A toy vehicle's cab has an open front, and this see-through cover closes it. A child tips it forward with a finger, and it must survive being pulled off.

All sizes are from the foot of the cab's back wall, on the centre line.
- Hinge holes of 3.9 mm lie 49 mm forward and 3.4 mm up, in side walls whose inner faces are 24.6 mm from the middle there. Each opens to the front through a 3.1 mm throat.
- The side walls' upper edge is 24.2 mm up at 53.5 mm forward, and rises 18° toward the back.
- Pillars stand 22 mm forward, with inner faces 24.3 mm from the middle.
- The roof ends 11.5 mm forward. It is 76.8 mm high in the middle and 72 mm at 23.9 mm to the side.
- No catch: its own weight keeps it shut.
- 20,000 a year.

Being see-through and being pulled off its hinge both point to polycarbonate, which is clear and tough. Injection moulding forms shell and hinge in one piece, with a polished cavity in front.

The profile is a quarter ellipse, 42 mm deep, that runs into the roof's crown and stops 0.3 mm short of its edge. The wall is 1.6 mm. The side walls lie inside the cab's with about 0.5 mm to spare at the pillars. They reach 6 mm below the sill and 4 mm behind the pillars' front edges, so no gap shows.

The hinge pins are 3.6 mm thick and must close by 0.5 mm to pass the throat. A slit 1 mm wide and 11 mm long in each end lets them. A 4.6 mm bar across the front joins the two pins and stiffens the lower edge, which takes the load when the canopy is pulled off.

That edge is the hinge line, so a finger can tip the canopy only by pushing its top forward. A smooth top, level with the roof and only 0.3 mm from it, would give a finger no hold. So a lip 20 mm long and 1.2 mm thick, in the middle of the rear top edge, stands 2 mm above the roof. Its upper corners are rounded for the child's finger. The lip's back is flush with that edge, so the mould still opens straight to the front.

The part in build123d (millimetres):

```python
"""Canopy."""

from math import radians, sqrt, tan
from build123d import *

PITCH = 25
HALF = PITCH / 2
DRAFT = 0.6
SLOPE = tan(radians(DRAFT))
LEAD = 0.5
CAB_L = 53.5
CAB_HALF = 26.5
CAB_H = 72
CAB_CROWN = 4.8
CAB_ROOF_X = -11.5
PILLAR_X = -22
SILL_Z = 24.2
SILL_ANGLE = 18
HINGE_X = -49
HINGE_Z = 3.4
HINGE_D = 3.6
HINGE_SPLIT_W, HINGE_SPLIT_L = 1, 11  # each pin is split, and gives as it passes the throat
CANOPY_X, CANOPY_Z, CANOPY_L = -9, 7, 42  # centre and depth of its quarter ellipse
CANOPY_HALF, CANOPY_WALL, CANOPY_R, CANOPY_LAP, CANOPY_GAP = 23.9, 1.6, 1.2, 6, 0.3
LIP_L, LIP_T, LIP_H = 20, 1.2, 2  # a finger's hold at the rear top edge; its height is over the roof


def sill(x):
    return SILL_Z + (x + CAB_L) * tan(radians(SILL_ANGLE))


def turned(*outline):
    """A body of revolution about Z from (radius, z) corners."""
    with BuildPart(mode=Mode.PRIVATE) as body:
        with BuildSketch(Plane.XZ):
            Polygon(*outline, align=None)
        revolve(axis=Axis.Z)
    return body.part


def canopy_form(inset):
    """The canopy's closed outer form, or with an inset the room inside it, in the cab's coordinates."""
    nose = CANOPY_X - CANOPY_L
    with BuildPart(mode=Mode.PRIVATE) as form:
        w = CAB_HALF
        for y in (-w, 0, w):
            height = CAB_H - CANOPY_Z + CAB_CROWN * (1 - (y / CANOPY_HALF) ** 2) - inset
            with BuildSketch(Plane.XZ.offset(y)):
                with BuildLine():
                    front, top = (nose + inset, CANOPY_Z), (CANOPY_X, CANOPY_Z + height)
                    Bezier(front, (front[0], top[1]), top, weights=[1, sqrt(0.5), 1])
                    Polyline(top, (CANOPY_X, -HALF), (front[0], -HALF), front)
                make_face()
        loft()
        with BuildSketch(Plane.XY.offset(-HALF)):
            side = [(x, CANOPY_HALF - inset + (x - CAB_ROOF_X) * SLOPE) for x in (nose - 1, 0)]
            Polygon(*[(x, -y) for x, y in side], *side[::-1], align=None)
        extrude(amount=2 * CAB_H, mode=Mode.INTERSECT)
        if not inset:
            fillet([e for e in form.edges() if abs(e.center().Y) > CANOPY_HALF - 1 and e.center().X < CANOPY_X - 1 and e.center().Z > 1 - HALF], CANOPY_R)
    return form.part


def canopy_rim():
    """The side walls' free edges, which lap inside the cab's, from the hinge up to the roof."""
    front, back, end = CANOPY_X - CANOPY_L + 2 * CANOPY_WALL, PILLAR_X + CANOPY_LAP - 2, CAB_ROOF_X - CANOPY_GAP
    return [(HINGE_X, HINGE_Z), (front, HALF), (front + 1, sill(front + 1) - CANOPY_LAP), (back, sill(back) - CANOPY_LAP), (back, CAB_H - 4), (end, CAB_H - 2 * CANOPY_WALL + 1), (end, 2 * CAB_H)]


with BuildPart() as part:
    add(canopy_form(0))
    with BuildSketch(Plane.YZ.offset(CAB_ROOF_X - CANOPY_GAP - LIP_T)) as lip:
        with Locations((0, CAB_H)):
            Rectangle(LIP_L, CAB_CROWN + LIP_H, align=(Align.CENTER, Align.MIN))
        fillet(lip.vertices().group_by(Axis.Y)[-1], LIP_H)
    extrude(amount=2 * LIP_T)  # too thick here; the cut along the rim leaves its back flush
    add(canopy_form(CANOPY_WALL), mode=Mode.SUBTRACT)
    with BuildSketch(Plane.XZ):
        Polygon((-CAB_L, HINGE_Z), *canopy_rim(), (-CAB_L, 2 * CAB_H), align=None)
    extrude(amount=CAB_HALF, both=True, mode=Mode.INTERSECT)
    with Locations(Location((HINGE_X, 0, HINGE_Z), (90, 0, 0))):
        r, tip, bar = HINGE_D / 2, CAB_HALF + LEAD, CANOPY_HALF
        add(turned((0, -tip), (r - LEAD, -tip), (r, LEAD - tip), (r, -bar), (r + LEAD, -bar), (r + LEAD, bar), (r, bar), (r, tip - LEAD), (r - LEAD, tip), (0, tip)))
    with BuildSketch(Plane.YZ.offset(HINGE_X)):
        with Locations((-tip, HINGE_Z), (tip, HINGE_Z)):
            SlotOverall(2 * HINGE_SPLIT_L, HINGE_SPLIT_W)
    extrude(amount=HINGE_D, both=True, mode=Mode.SUBTRACT)

result = part.part
```
